A pipe trimmer's chain runs in a flat cast housing. This part closes the housing's open front. Sizes are in mm from the hub's axis; the pinion's axis lies 444 away at 44 degrees.

- The rim follows radius 303 round the hub and 78 round the pinion. A straight line joins them above; below, a waist runs through (395, 288), (362, 168) and (288, 94), with the last two corners rounded to 20.
- M5 threads: radius 289 at 5, 115, 155, 195, 235, 275 and 315 degrees; also 67 from the pinion's axis at 0 and 90 degrees.
- The gasket is 1 thick when squeezed. A disc of radius 295 turns 7 in front of the rim.
- The hub's 95 neck passes through, inside a felt ring of 107.
- Six acetal stems of 12.1, pressed into the cover, pass through on a 496 circle, the first at 35 degrees. They carry the disc's thrust.
- The chain at the pinion is greased from outside, through an opening with a lid of 148.
- Rain, plastic shavings; 150 a year.

Between gasket and turning disc there are 6 mm, so the cover has to be thin and its screws must lie flush. I choose 4 mm aluminium sheet, 5052-H32: 2 mm stay free in front of it, and the M5 countersinks, 2.9 mm deep, still leave metal beneath.

The outline is the rim's own. Nine screws hold it down. Along the top, where rain lands, two of them are 456 mm apart, and the sheet is too limp to squeeze the gasket between them: a push of 1 N/mm would bow even a strip 200 mm wide by 1.5 mm. With the gasket alone the joint could leak there, so I have a 2 mm bead of gasket sealant laid round each face of the gasket before the cover is screwed on; it fills what the sheet leaves unsqueezed. Whenever the cover has been off, the old sealant is cleaned away and new beads are laid; greasing the chain needs only the lid off. The 107 mm centre hole seats the felt ring, which is glued in and wipes the hub's neck. The six 12 mm holes let the stems through to the housing, so the sheet needn't carry the thrust.

Over the pinion a 98 mm opening gives access for grease. Three M3 threads round it, on a 124 mm circle, hold the lid, which lies outside the disc's reach.

The blank is laser cut. Holes are then drilled, countersunk, reamed and tapped in a jig.

The model, in CadQuery:

```python
"""Facer cover."""

from math import acos, cos, degrees, radians, sin
import cadquery as cq

CASE_R, LOBE_R, DRIVE_C, DRIVE_ANGLE = 303, 78, 444, 44
COVER_T = 4
FELT_D = 107
THRUST_CIRCLE = 496
THRUST_STEM_D = 12


def polar(radius, angle, centre=(0, 0)):
    return centre[0] + radius * cos(radians(angle)), centre[1] + radius * sin(radians(angle))


def circle_of(diameter, count, start=0, centre=(0, 0)):
    return [polar(diameter / 2, start + 360 * k / count, centre) for k in range(count)]


LOBE = polar(DRIVE_C, DRIVE_ANGLE)
THRUST_POSTS = circle_of(THRUST_CIRCLE, 6, DRIVE_ANGLE - 9)  # the first stands between the runs of the chain
COVER_ANGLES = range(115, 330, 40)
# Along the top two screws are 456 apart, so the gasket is laid with a bead of sealant on each face
COVER_SCREWS = [polar(CASE_R - 14, a) for a in (5, *COVER_ANGLES)] + circle_of(2 * (LOBE_R - 11), 4, 0, LOBE)[:2]
LID_SCREWS = circle_of(124, 3, DRIVE_ANGLE, LOBE)


def teardrop(thickness):
    """The housing's outline round hub and pinion, with a waist below the pinion."""
    top, side = DRIVE_ANGLE + degrees(acos((CASE_R - LOBE_R) / DRIVE_C)), -15
    lobe = [polar(LOBE_R, a, LOBE) for a in (side, DRIVE_ANGLE, top)]
    return (
        cq.Workplane("XY")
        .moveTo(*polar(CASE_R, top))
        .threePointArc(polar(-CASE_R, DRIVE_ANGLE), polar(CASE_R, 18))
        .lineTo(*polar(125, side - 90, lobe[0]))
        .lineTo(*lobe[0])
        .threePointArc(lobe[1], lobe[2])
        .close()
        .extrude(thickness)
        .edges("|Z")
        .filter(lambda e: 0 < e.Center().y < LOBE[1] - LOBE_R)
        .fillet(20)
    )


result = (
    teardrop(COVER_T)
    .faces(">Z")
    .workplane(origin=(0, 0, 0))
    .hole(FELT_D)
    .pushPoints(THRUST_POSTS)
    .hole(THRUST_STEM_D)
    .pushPoints([LOBE])
    .hole(98)  # to grease the chain
    .pushPoints(COVER_SCREWS)
    .cskHole(5.5, 2 * 1.12 * 5, 90)  # ISO 10642 M5 screws lie flush
    .pushPoints(LID_SCREWS)
    .hole(3)  # M3
)
```
